On a grinder's front, this plate carries the portafilter's trigger and limits the travel of its height-adjustable cradle, which two rods guide in the bridge above; all positions are from the trigger's axis. Behind it is a 6 mm aluminium wall with a 46 × 30 opening round that axis and M3 threads at 41.5 mm left and right. The trigger's bush has an M10 × 1 thread and a 14 mm flange; its switch bracket, flush with the wall's inner face, takes M3 screws 14 mm to one side, 6 up and down. In front, a bridge whose underside is 12 mm up has 4 mm pegs, 2.5 long, 22 mm to each side and 18.75 up, and an M4 screw, 20.3 up, that runs on into the wall. The cradle's tongue, 16 wide, reaches 2 mm into the plate and must travel between 43.5 and 7 mm below the axis. It is visible, wet and scratched by steel; 10,000 a year.

With the trigger and its switch on one piece, the switching point can be set on the bench, and both come out from the front together. That means bosses behind, a groove in front and a good finish, so I choose a zinc die casting, polished and chromed, with every hole cored.

The plate is 100 mm wide and 5 thick. Its groove is 22 wide and 2.5 deep; the rounded lower end stops the tongue at the bottom, and the bush's flange stops it at the top. The groove's upper end runs 3 mm up behind the bridge, out of sight. A rounded lobe carries the plate down past the groove's end.

Two pockets in the rear are also 2.5 deep, so the walls there match the one under the groove. The bosses are 6 mm high, which brings the bracket flush with the inside of the wall. The middle one lets the bush engage 6.5 mm of thread. Two M3 screws sit in counterbores at the sides.

The part in FreeCAD (millimetres):

```python
"""Back plate."""

from math import cos, radians, sin, tan

import FreeCAD as App
import Part
from FreeCAD import Vector

FRONT_WALL = 6
TRIGGER_Z, PLATE_W, PLATE_T, PLATE_R, PLATE_SPAN = 144, 100, 5, 9, (-34, 35.5)
PLATE_SCREW_X, PLATE_SEAT, LOBE_R, LOBE_Y = 41.5, 3, 17, -36
GROOVE_W, GROOVE_DEPTH, GROOVE_TOP = 22, 2.5, 15
BRIDGE_Z = 156
BRIDGE_H = 13.5
BRIDGE_SCREW_Z = 8.3
PEG_X = 22
PEG_D = 4
BUSH_D = 14
BRACKET_SCREWS = [(14, -6), (14, 6)]  # into bosses behind the back plate


def post(d, start, end, draft, x=0, y=0):
    """A round post, d across at start, that narrows toward end by its draft."""
    height = abs(end - start)
    direction = Vector(0, 0, 1 if end > start else -1)
    return Part.makeCone(d / 2, d / 2 - height * tan(radians(draft)), height, Vector(x, y, start), direction)


def outline(arcs, inset, z):
    """A closed wire of arcs (x, y, radius, start angle, end angle) joined by lines, moved inward by inset."""
    runs = []
    for x, y, r, start, end in arcs:
        r += -inset if end > start else inset
        angles = [radians(a) for a in (start, (start + end) / 2, end)]
        runs.append([Vector(x + r * cos(a), y + r * sin(a), z) for a in angles])
    edges = []
    for i, run in enumerate(runs):
        edges.append(Part.Arc(*run).toShape())
        edges.append(Part.LineSegment(run[2], runs[(i + 1) % len(runs)][0]).toShape())
    return Part.Wire(edges)


def drafted(arcs, height, draft):
    """A solid on the outline of arcs at z = 0 that narrows upward by its draft."""
    inset = height * tan(radians(draft))
    return Part.makeLoft([outline(arcs, 0, 0), outline(arcs, inset, height)], True, True)


def fillet_at(shape, z, r):
    """Fillet the edges that lie at height z."""
    return shape.makeFillet(r, [e for e in shape.Edges if abs(e.CenterOfMass.z - z) < 0.01])


def groove_section(half, top, z):
    a, b = Vector(-half, top, z), Vector(-half, LOBE_Y, z)
    c, d = Vector(half, LOBE_Y, z), Vector(half, top, z)
    return Part.Wire([
        Part.LineSegment(a, b).toShape(),
        Part.Arc(b, Vector(0, LOBE_Y - half, z), c).toShape(),
        Part.LineSegment(c, d).toShape(),
        Part.LineSegment(d, a).toShape(),
    ])


PEG_Z = BRIDGE_H / 2
PLATE_HOLES = [(4.5, [(0, BRIDGE_Z + BRIDGE_SCREW_Z - TRIGGER_Z)]), (3.4, [(-PLATE_SCREW_X, 0), (PLATE_SCREW_X, 0)]),
               (PEG_D + 0.2, [(x, BRIDGE_Z + PEG_Z - TRIGGER_Z) for x in (-PEG_X, PEG_X)])]


def back_plate_casting():
    low, high = PLATE_SPAN
    corner, neck = PLATE_W / 2 - PLATE_R, 1.5
    plate = drafted([
        (0, LOBE_Y, LOBE_R, 180, 360),
        (LOBE_R + neck, low - neck, neck, 180, 90),
        (corner, low + PLATE_R, PLATE_R, -90, 0),
        (corner, high - PLATE_R, PLATE_R, 0, 90),
        (-corner, high - PLATE_R, PLATE_R, 90, 180),
        (-corner, low + PLATE_R, PLATE_R, 180, 270),
        (-LOBE_R - neck, low - neck, neck, 90, 0),
    ], PLATE_T, 2)
    plate = fillet_at(plate, PLATE_T, 2.5)

    floor = PLATE_T - GROOVE_DEPTH
    draft = GROOVE_DEPTH * tan(radians(4))
    half = GROOVE_W / 2
    groove = Part.makeLoft([
        groove_section(half, GROOVE_TOP, floor),
        groove_section(half + draft, GROOVE_TOP + draft, PLATE_T),
    ], True, True)
    plate = fillet_at(plate.cut(groove), floor, 0.4)

    # cored from behind
    dx, dy = 16 / 2 - 3, 42 / 2 - 3
    for x, y in [(-27, -9), (27, -9)]:
        core = drafted([
            (x - dx, y - dy, 3, 180, 270),
            (x + dx, y - dy, 3, 270, 360),
            (x + dx, y + dy, 3, 0, 90),
            (x - dx, y + dy, 3, 90, 180),
        ], PLATE_T / 2, 4)
        plate = plate.cut(fillet_at(core, PLATE_T / 2, 1))

    for d, places in PLATE_HOLES:
        for x, y in places:
            plate = plate.cut(post(d, 0, PLATE_T, -3, x, y))
    for x in (-PLATE_SCREW_X, PLATE_SCREW_X):
        plate = plate.cut(post(7.5, PLATE_SEAT, PLATE_T, -12, x))

    # the trigger and its switch sit on bosses behind, and come out with the plate
    for outer, places in ((BUSH_D + 1, [(0, 0)]), (7, BRACKET_SCREWS)):
        for x, y in places:
            plate = plate.fuse(post(outer, 0, -FRONT_WALL, 2, x, y))
    return plate


result = back_plate_casting().cut(Part.makeCylinder(10 / 2, FRONT_WALL + PLATE_T, Vector(0, 0, -FRONT_WALL)))
for x, y in BRACKET_SCREWS:
    result = result.cut(Part.makeCylinder(3 / 2, FRONT_WALL, Vector(x, y, -FRONT_WALL)))
    result = result.cut(Part.makeCylinder(2.5 / 2, 2, Vector(x, y, 0)))
result = result.removeSplitter()
Part.show(result)
```
